A folding support carries long tubes on a waisted roller between two parallel steel arms, each 12 mm thick and 48 mm high with 248 mm between their inner faces, and this piece braces the arms against leaning sideways. Along the arms from the pivot axis, a hub 40 mm in diameter lies at 0, with the eye of a lever, 64 mm across, welded round it, and the roller, 190 mm across its rims, at 351 mm, so anything between must stay within 37 to 250 mm. A turning tube can rest on one slope of the roller and push it sideways with 470 N, slag dust falls on everything, and the yearly need is 200.

A side push of 470 N tries to turn the two arms and their hub into a leaning parallelogram. What resists that is a cross-piece that is wide along the arms; its thickness matters little.

So it is a flat S235 bar of 80 × 8 mm, lying flat between the arms and welded at both ends. Sawing to 248 mm is the only operation, since the bar's own edges serve as they are.

If each end had to take half of the whole moment, 470 × 351 / 2 = 82 N m, the section modulus of 8 × 80² / 6 = 8530 mm³ would keep the stress near 10 MPa. The width is therefore chosen for stiffness and long welds, not strength. At 8 mm it is also thin enough to stay well inside the arms' height of 48 mm, so it adds nothing to the folded support.

CAD program (CadQuery, mm):

```python
"""Lift strap. The origin is its middle, which lies at half the arms' height, 180 from the pivot axis; x runs across the arms and y along them."""

import cadquery as cq

LIFT_HALF = 124

result = cq.Workplane("XY").box(2 * LIFT_HALF, 80, 8)
```
